Between the motor and the gears of a helicopter servo lies a part that holds the shaft centres and stops the output at 95° each way, where a lug 3 mm wide under the output gear, reaching 7.2 mm from its axis and from z = 26.25 down to 23.15, presses with 370 N. Heights are from the servo's underside and y from its centre: the part rests at z = 21.2 in an eight-sided 17.6 x 37.6 mm seat with its corners cut by 4.9 mm, is pressed from above at z = 26, and carries a 17 mm motor below it at y = -8.95, with a 5 mm nose and a 3.84 mm pinion reaching z = 24.65, and a 10 x 3 mm bearing at y = 9.75 from z = 18.5 with 180 N, or 323 N while the lug presses, above an angle sensor with a 9 mm pilot. Two M1.6 screws hold the motor, at x = ±5.6 and y = -9.95, and two hold the sensor, at x = 0 and y = 3.15 and 16.35. Two 2 mm gear pins stand at y = -1, where a 13.3 mm wheel runs from z = 23.25 to 24.25, and at y = -10, inside a turning drum of 7.3 mm bore, which opens at z = 24.5 in a 14.8 mm wheel 1.5 mm thick and whose roof starts at z = 28.6; 20,000 are needed a year.

The stops see about 110 MPa and the bearing up to 323 N, so the deck is metal. Its rim, tower, stops and hanging housing make it a die casting in A380, with every seat machined afterwards to hold the centres.

- The pin at y = -10 stands almost over the motor pinion. A 6.8 mm tower carries it, hollowed to 4.3 mm round the pinion and cut flat where the 13.3 mm wheel passes. With its 2° draft it clears the drum's bore by 0.3 mm or more; its top stands 0.05 mm under the drum's roof.
- Pin holes are 0.02 mm tight. The short pin must be pressed to height, with its lower end at z = 26.2: the step there is 0.09 mm wide, less than the pin's 0.2 mm chamfer, and catches it only 0.1 mm lower.
- The bearing's housing is 13 mm across and hangs under the 1.4 mm floor. The sensor's pilot is bored in line with it.
- On a stop, this bearing takes 71% of the lug's 370 N, which lies 5° off the case's length, and 45% of the push of the output gear's teeth, which is 100 N along the case and 274 N across it: √((262 + 45)² + (124 - 23)²) = 323 N. Its static rating is only 218 N. The servo is driven no further than 90°, so its motor presses on a stop when the angle sensor has failed, and the remedy cannot rest on that sensor alone. The controller must check it against the motor's Hall sensors: until it has been seen to follow them the motor gets 5 A, not its full 9 A, which leaves 180 N on the bearing; if it later falls 2° behind them, the motor must be braked. That takes 2° more, within the 5° left before the stop.
- The rim has 0.03 mm play a side in its seat, and its foot stands 0.2 mm clear of the seat to lead it in.
- Each stop's face is angled to lie flat against the lug.

The model, in build123d:

```python
"""Gear deck. A die casting that carries motor, pins, lower bearing, stops and potentiometer. Every seat is machined, which holds the gears' centres."""

import math
from collections import namedtuple
from build123d import *

CAST_DRAFT = 2
LEAD_IN = 0.3
ROOT_R = 0.3  # upright corners of the stops
Teeth = namedtuple("Teeth", "module count shift thinned")
MOTOR_PINION, WHEEL_1 = Teeth(0.3, 10, 0.4, 0.01), Teeth(0.3, 43, -0.4, 0.05)
PINION_2, WHEEL_3 = Teeth(0.4, 10, 0.4, 0.01), Teeth(0.4, 35, -0.4, 0.02)
PINION_3, WHEEL_4 = Teeth(0.5, 10, 0.4, 0.01), Teeth(0.5, 33, -0.4, 0.01)


def centres(a, b):
    return a.module * (a.count + b.count) / 2


def tip_d(teeth):
    return teeth.module * (teeth.count + 2 + 2 * teeth.shift)


OUT_Y = 9.75
CENTRE_Y = OUT_Y - centres(PINION_3, WHEEL_4)
SHORT_Y = CENTRE_Y - centres(PINION_2, WHEEL_3)
MOTOR_Y = CENTRE_Y - centres(MOTOR_PINION, WHEEL_1)
END_PLAY = 0.05
TIP_ROOM = 0.25
FACE_1 = 1
DRUM_H = 6.1
DRUM_ROOF = 2
GEAR_EDGE = 0.15
PIN_D = 2
CENTRE_PIN_L, SHORT_PIN_L, PIN_GRIP, PIN_DRILL = 14.8, 9.8, 0.02, 1.8  # needle rollers, pressed into the deck
DECK_Z, DECK_FLOOR, DECK_TOP, DECK_RIM, CAST_R = 21.2, 1.4, 26, 1.2, 0.4
DECK_FOOT, FOOT_INSET = 1, 0.2  # under the die's parting the rim is set back, and leads the deck into the case
REBATE_W, REBATE_L, REBATE_CUT, REBATE_R = 17.6, 37.6, 4.9, 1.8  # eight-sided seat of the deck
DECK_PLAY = 0.03
TOWER_D, CENTRE_BOSS_D, CENTRE_BOSS_H = 6.8, 5, 0.6
PINION_ROOM_D, PINION_ROOM_Z = 4.3, 25.1  # round the motor pinion
HOUSING_D, HOUSING_FLOOR, HOUSING_MOUTH = 13, 1.2, 1  # the lower bearing's housing hangs under the floor
STOP_INSIDE, STOP_OUTSIDE, STOP_L, STOP_Z = 5.15, 8.7, 3.5, 25.8  # the two travel stops, from the output's axis
FLOOR_Z = DECK_Z + DECK_FLOOR
WHEEL_1_Z = FLOOR_Z + CENTRE_BOSS_H + END_PLAY
WHEEL_2_Z = WHEEL_1_Z + FACE_1 + TIP_ROOM
PINION_2_Z = WHEEL_2_Z + DRUM_H - DRUM_ROOF
TOWER_Z = PINION_2_Z - END_PLAY
SHORT_PIN_Z = DECK_Z + CENTRE_PIN_L - SHORT_PIN_L
OUTPUT_Z = DECK_TOP + TIP_ROOM
Bearing = namedtuple("Bearing", "bore outside width race")
LOWER = Bearing(6, 10, 3, 0.45)
LOWER_Z = 18.5
DECK_GRIP = 0.008
LUG_W = 3
TRAVEL, OVERRUN = 90, 5  # driven each way from neutral, and on to the stop; the motor brakes from full speed in 2 degrees
PILOT_D = 5
PILOT_H = 1
MOTOR_SCREWS = [(x, -1) for x in (-5.6, 5.6)]  # from its axis; off centre, so it goes on one way only
SMALL_SCREW = 1.6
SMALL_PITCH = 0.35
SMALL_CLEAR = 1.7
POT_PILOT_D = 9
POT_EARS = [(0, y) for y in (-6.6, 6.6)]
POT_EAR_D = 3.4
POT_THREAD_L = 3.5
POT_DRILL_L = 4.2
POT_Z = LOWER_Z - HOUSING_FLOOR
UP = (Align.CENTER, Align.CENTER, Align.MIN)


def level(z):
    return Plane.XY.offset(z)


def under(z):
    """The level z seen from below, for what is drawn downward."""
    return Plane((0, 0, z), x_dir=(-1, 0, 0), z_dir=(0, 0, -1))


def at_level(builder, z):
    """The edges that lie at height z."""
    return builder.edges().filter_by_position(Axis.Z, z - 0.001, z + 0.001)


def root_edges(builder, z):
    """The edges round whatever stands on the face at height z."""
    return [edge for face in builder.faces().filter_by(Plane.XY).filter_by_position(Axis.Z, z - 0.001, z + 0.001) for wire in face.inner_wires() for edge in wire.edges()]


def octagon(width, length, cut, radius=0):
    """A rectangle with its corners cut off at 45 degrees."""
    with BuildSketch(mode=Mode.PRIVATE) as outline:
        Rectangle(width, length)
        chamfer(outline.vertices(), cut)
        if radius:
            fillet(outline.vertices(), radius)
    return outline.sketch


def rebate_cut(width):
    """The corners of a narrower seat lie on the same diagonals."""
    return REBATE_CUT - (REBATE_W - width) / 2


def rebate(inset=0, width=REBATE_W):
    """The deck's seat, or an outline parallel to it."""
    return octagon(width - 2 * inset, REBATE_L - 2 * inset, rebate_cut(width) - inset * (2 - math.sqrt(2)), REBATE_R - inset)


def keyed(diameter, flat):
    """A circle with one flat, that far from its centre."""
    with BuildSketch(mode=Mode.PRIVATE) as outline:
        Circle(diameter / 2)
        with Locations((flat, 0)):
            Rectangle(diameter, diameter, align=(Align.MIN, Align.CENTER), mode=Mode.SUBTRACT)
    return outline.sketch


def turned(points):
    """The solid that a list of (radius, z) makes about the z axis."""
    with BuildPart(mode=Mode.PRIVATE) as solid:
        with BuildSketch(Plane.XZ):
            Polygon(*points, align=None)
        revolve(axis=Axis.Z)
    return solid.part


def bore(diameter, height, from_top, edge=GEAR_EDGE):
    """A through bore with a lead-in at the end where its partner enters."""
    r, (mouth, far, way) = diameter / 2, (height, 0, -1) if from_top else (0, height, 1)
    return turned([(0, mouth), (r + edge, mouth), (r, mouth + way * edge), (r, far), (0, far)])


def housing_bore(stock=0):
    """Lead-in and seat of the lower bearing, and the potentiometer's pilot. stock: what the casting leaves for machining; none here, so this is the finished bore."""
    lean = math.tan(math.radians(CAST_DRAFT))
    cored, mouth, shoulder = lean if stock else 0, LOWER.outside / 2 + LEAD_IN, LOWER_Z + stock
    seat, pilot = (LOWER.outside - DECK_GRIP) / 2 - stock, POT_PILOT_D / 2 - stock
    throat = FLOOR_Z - HOUSING_MOUTH * (mouth - seat) / LEAD_IN
    return Pos(0, OUT_Y) * turned([(0, DECK_TOP), (mouth + lean * (DECK_TOP - FLOOR_Z), DECK_TOP), (mouth, FLOOR_Z), (seat, throat), (seat - cored * (throat - shoulder), shoulder),
                                   (pilot, shoulder), (pilot - cored * (shoulder - POT_Z), POT_Z), (0, POT_Z)])


def deck_casting(stock=0):
    """The deck without its bores. stock: what the casting leaves on rim, tower and boss for machining; none here, so they are drawn finished."""
    parting, lean = DECK_Z + DECK_FOOT, math.tan(math.radians(CAST_DRAFT))
    with BuildPart(mode=Mode.PRIVATE) as deck:
        with BuildSketch(level(parting)):
            add(rebate(DECK_PLAY - stock))
        extrude(amount=DECK_TOP + stock - parting, taper=CAST_DRAFT if stock else 0)
        with BuildSketch(under(parting)):
            add(rebate(FOOT_INSET))
        extrude(amount=DECK_FOOT, taper=CAST_DRAFT)
        with BuildSketch(level(FLOOR_Z)):
            add(rebate(DECK_RIM))
        extrude(amount=DECK_TOP + stock - FLOOR_Z, taper=-1.5 * CAST_DRAFT, mode=Mode.SUBTRACT)
        # the tower roofs the motor pinion and carries the short pin; gear 1 runs past its flat
        with BuildSketch(level(FLOOR_Z)) as tower:
            with Locations(Location((0, SHORT_Y), 90)):
                add(keyed(TOWER_D, CENTRE_Y - SHORT_Y - tip_d(WHEEL_1) / 2 - TIP_ROOM))
            fillet(tower.vertices().group_by(Axis.Y)[-1], CAST_R)
        extrude(amount=TOWER_Z + stock - FLOOR_Z, taper=CAST_DRAFT)
        with BuildSketch(level(FLOOR_Z)), Locations((0, CENTRE_Y)):
            Circle(CENTRE_BOSS_D / 2)
        extrude(amount=CENTRE_BOSS_H + stock, taper=CAST_DRAFT)
        # each stop's face lies flat against the gear's lug
        flank = LUG_W / 2 - lean * (OUTPUT_Z - FLOOR_Z)
        with BuildSketch(level(FLOOR_Z)):
            for way in (1, -1):
                with Locations(Location((0, OUT_Y), 90 + way * (TRAVEL + OVERRUN))), Locations((STOP_INSIDE, way * (flank + STOP_L / 2))):
                    RectangleRounded(STOP_OUTSIDE - STOP_INSIDE, STOP_L, ROOT_R, align=(Align.MIN, Align.CENTER))
        extrude(amount=STOP_Z - FLOOR_Z, taper=CAST_DRAFT)
        fillet(at_level(deck, FLOOR_Z), CAST_R)
        # housing of the lower bearing, with the bosses of the potentiometer's screws
        with BuildSketch(under(DECK_Z)):
            with Locations((0, OUT_Y)):
                Circle(HOUSING_D / 2)
                with Locations(*POT_EARS):
                    Circle(POT_EAR_D / 2)
            make_hull()
        extrude(amount=DECK_Z - POT_Z, taper=CAST_DRAFT)
        fillet(root_edges(deck, DECK_Z), CAST_R)
    return deck.part


pin, thread, core, pilot, room = (PIN_D - PIN_GRIP) / 2, SMALL_SCREW / 2, (SMALL_SCREW - SMALL_PITCH) / 2, PILOT_D / 2, PINION_ROOM_D / 2
with BuildPart() as deck:
    add(deck_casting())
    add(housing_bore(), mode=Mode.SUBTRACT)
    # holes of the two pins; the short one's narrows to a step
    with Locations((0, CENTRE_Y, DECK_Z)):
        add(bore(2 * pin, DECK_FLOOR + CENTRE_BOSS_H, True), mode=Mode.SUBTRACT)
    with Locations((0, SHORT_Y, SHORT_PIN_Z)):
        add(bore(2 * pin, TOWER_Z - SHORT_PIN_Z, True), mode=Mode.SUBTRACT)
        Cylinder(PIN_DRILL / 2, 2 * (SHORT_PIN_Z - PINION_ROOM_Z), mode=Mode.SUBTRACT)
    # pilot of the motor, room for its pinion, and its two screws
    with Locations((0, MOTOR_Y, DECK_Z)):
        deep, roof = PILOT_H + 2 * END_PLAY, PINION_ROOM_Z - DECK_Z
        add(turned([(0, 0), (pilot + GEAR_EDGE, 0), (pilot, GEAR_EDGE), (pilot, deep), (room, deep), (room, roof), (0, roof)]), mode=Mode.SUBTRACT)
        with Locations(*MOTOR_SCREWS):
            Cylinder(SMALL_CLEAR / 2, DECK_FLOOR + CAST_R, align=UP, mode=Mode.SUBTRACT)
    with Locations((0, OUT_Y, POT_Z)), Locations(*POT_EARS):
        add(turned([(0, 0), (thread, 0), (thread, POT_THREAD_L), (core, POT_THREAD_L), (core, POT_DRILL_L), (0, POT_DRILL_L + 0.23)]), mode=Mode.SUBTRACT)

result = deck.part
```
